Work to be sprayed lies on a lift-off rack that turns on a spindle. This is the rack's outer frame. X and Y are measured from the spindle's axis.

- It rests, unfastened, on four flat arms, 30 mm wide, that point along +X, -X, +Y and -Y and reach out 315 mm.
- Upright lugs, 24 mm wide and 40 mm high, stand on the arms. Their inner faces are 275.5 mm out along X and 263 mm out along Y. They are bent from 4 mm plate, so the lowest 8 mm of each face curves away from the rack, at 8 mm radius. The rack must drop between them by hand and not shift more than about 1 mm.
- Six 6 mm steel rods, 525 mm long, lie across its top along Y, at X = ±45, ±135 and ±225 mm, and are joined to it.
- The load is 20 kg, spread over the rods.
- Nothing may reach more than 400 mm from the axis.
- Paint builds up and is scraped or burnt off. 120 a year.

The lugs set the outside size: 550 x 525 mm leaves 0.5 mm at each one, enough to drop in by hand. Once down, though, the bar lies beside the lugs' bends and has 1.2 mm at each, so the rack can shift 2.4 mm, which is too much. The lugs' designer is therefore asked to cut them from 40 x 40 x 4 mm rolled angle, whose outer corner is square, with the foot trimmed to 36 mm so that it ends within the 315 mm arm. The shift is then 1 mm, and the frame keeps its size. A frame of round bar gives paint little to settle on and is easy to scrape. It is 8 mm S355, bent to 24 mm radius at the bar's centre and closed by one butt weld in a long side. That weld is at X = 90 mm, midway between two rods. At X = 136 mm it would lie under the rod at X = 135 mm, where its bead would hold the rod up and the two joints would run into each other.

The round corners sweep 369 mm about the spindle, inside the 400 mm allowed. Sharp ones would reach 380.

For strength, take each half of a long side as a cantilever from its arm. It carries a quarter of the 20 kg at three rods, 16 N each, 30, 120 and 210 mm from the arm's edge. That is 5.9 N m on a section modulus of 50 mm³, or 117 MPa against a yield of 355. The short sides also rest on arms, so the real stress is lower.

CAD program (FreeCAD, mm):

```python
"""Rack rim."""

import FreeCAD as App
import Part
from FreeCAD import Vector

RACK_L = 550
RACK_W = 525
RIM_ROD = 8
RIM_R = 24
RIM_SEAM = 1
RIM_SEAM_X = 90  # the weld's middle, midway between the rods at X = 45 and 135
width = RACK_W

x, y = (RACK_L - RIM_ROD) / 2, (width - RIM_ROD) / 2
cx, cy = x - RIM_R, y - RIM_R  # centres of the corner bends
start = Vector(RIM_SEAM_X + RIM_SEAM / 2, -y, 0)
end = Vector(RIM_SEAM_X - RIM_SEAM / 2, -y, 0)
up = Vector(0, 0, 1)

path = Part.Wire([
    Part.makeLine(start, Vector(cx, -y, 0)),
    Part.makeCircle(RIM_R, Vector(cx, -cy, 0), up, 270, 360),
    Part.makeLine(Vector(x, -cy, 0), Vector(x, cy, 0)),
    Part.makeCircle(RIM_R, Vector(cx, cy, 0), up, 0, 90),
    Part.makeLine(Vector(cx, y, 0), Vector(-cx, y, 0)),
    Part.makeCircle(RIM_R, Vector(-cx, cy, 0), up, 90, 180),
    Part.makeLine(Vector(-x, cy, 0), Vector(-x, -cy, 0)),
    Part.makeCircle(RIM_R, Vector(-cx, -cy, 0), up, 180, 270),
    Part.makeLine(Vector(-cx, -y, 0), end),
])
profile = Part.Wire([Part.makeCircle(RIM_ROD / 2, start, Vector(1, 0, 0))])
frame = path.makePipeShell([profile], True, False)

result = frame
Part.show(result)
```
